- Gives a gear rack a true seat on a vertical ram made of square tube with a 10 mm wall.
- Rack: 24 x 24 x 1,000 mm, with eight M6 x 25 screws 125 mm apart, the first 62.5 mm from its end. Heads are sunk 7 mm. The screw line is 8 mm from the rack's back, the pitch line 22 mm. A 6 mm dowel sits 31.7 mm from the top end, where the rack comes with a 5.7 mm pilot hole.
- Pinion: 26 mm wide, so it overhangs the rack by 1 mm each side. Its teeth reach to 20 mm from the rack's back.
- Force: 3.6 kN along the rack, 5.2 kN in an emergency stop, with about 0.4 of that pushing the rack toward its back.
- During fitting, a removable block below the rack sets its height.
- The tube's wall can be drilled clear behind any thread. 100 a year.

Screwing the rack straight to the tube would trust a rolled face. A welded pad can be milled true, in the same clamping as the ram's rail seats, so rack and rails come out parallel.

The seat is 8 mm thick: an M6 x 25 screw leaves the rack with exactly 8 mm to go. Along the rack's back stands a shoulder 4 mm high and 4 mm wide, which lines the rack up and takes the push of the teeth.

The pad is 20 mm wide in all and stops 16 mm from the rack's back. The pinion's teeth come to 20 mm, so its overhanging edge clears by 4 mm.

It is 1,140 mm long. Below the rack are two more M6 threads, 22 mm apart, for the setting block. The dowel hole is reamed 0.02 mm under size for a press fit. It is drilled and reamed through the rack's pilot hole, once the rack is set and screwed fast: made earlier, it would not line up with the rack's. The rack's own hole is then opened to 6 H7, so that the dowel slips through it and is pressed only into the pad.

S235 flat bar welds easily to the tube; seat, shoulder and threads are cut afterwards.

The part in OpenSCAD (millimetres):

```openscad
// Z rack pad. Drawn lying: x runs up the ram, from the underside of the tool flange at its foot; the rack's top end is at x = 1176.
// The rack's screw line is y = 0 and its back y = -8; the tube's face is z = 0.

$fn = 96;
eps = 0.01;

LEAD_IN = 0.5;
DOWEL_PRESS = 0.02;  // an m6 dowel is pressed into a hole reamed this much under size, and slips into the H7 hole of the other piece

function row(middle, pitch, count) =
    [for (k = [0 : count - 1]) middle + (k - (count - 1) / 2) * pitch];

SHOULDER = 4;  // rails and racks are pushed against a milled shoulder of their pad while their screws are tightened
RACK_HOLE = 8;
Z_RACK_L = 1000;
RACK_SCREW_PITCH = 125;
RACK_DOWEL_IN = 31.7;
RACK_DOWEL_D = 6;
RACK_PAD_T = 8;
RACK_PAD_W = 20;  // the pad ends short of the teeth, so that the pinion doesn't run over it

function rack_screws(length) =
    row(length / 2, RACK_SCREW_PITCH, floor(length / RACK_SCREW_PITCH));

RAM_PLATE_T = 25;
RAM_FROM = RAM_PLATE_T;
RAM_L = 1240;
RAM_TO = RAM_FROM + RAM_L;
Z_RACK_TOP = RAM_TO - 89;
Z_RACK_SCREWS = [for (x = rack_screws(Z_RACK_L)) Z_RACK_TOP - x];
Z_RACK_DOWEL = Z_RACK_TOP - RACK_DOWEL_IN;
Z_RACK_PAD_L = 1140;
Z_RACK_PAD_FROM = RAM_FROM + 96;
Z_PAD_HOLES = row(Z_RACK_PAD_FROM + 29, 22, 2);  // for the block that the rack is set against

screws = concat(Z_RACK_SCREWS, Z_PAD_HOLES);

// Holes go down from z = 0 and out through the far face.
module hole(d, depth) {
    translate([0, 0, -depth - eps])
        cylinder(d = d, h = depth + 2 * eps);
}

module dowel_hole(d, depth) {
    hole(d, depth);
    translate([0, 0, -LEAD_IN])
        cylinder(r1 = d / 2, r2 = d / 2 + LEAD_IN + eps, h = LEAD_IN + eps);
}

module press_hole(d, depth) {
    dowel_hole(d - DOWEL_PRESS, depth);
}

difference() {
    translate([Z_RACK_PAD_FROM, RACK_HOLE - RACK_PAD_W, 0])
        cube([Z_RACK_PAD_L, RACK_PAD_W, RACK_PAD_T + SHOULDER]);
    translate([Z_RACK_PAD_FROM - eps, -RACK_HOLE, RACK_PAD_T])
        cube([Z_RACK_PAD_L + 2 * eps, 2 * RACK_HOLE + eps, SHOULDER + eps]);
    for (x = screws)
        translate([x, 0, RACK_PAD_T])
            hole(6, RACK_PAD_T);
    translate([Z_RACK_DOWEL, 0, RACK_PAD_T])
        press_hole(RACK_DOWEL_D, RACK_PAD_T);
}
```
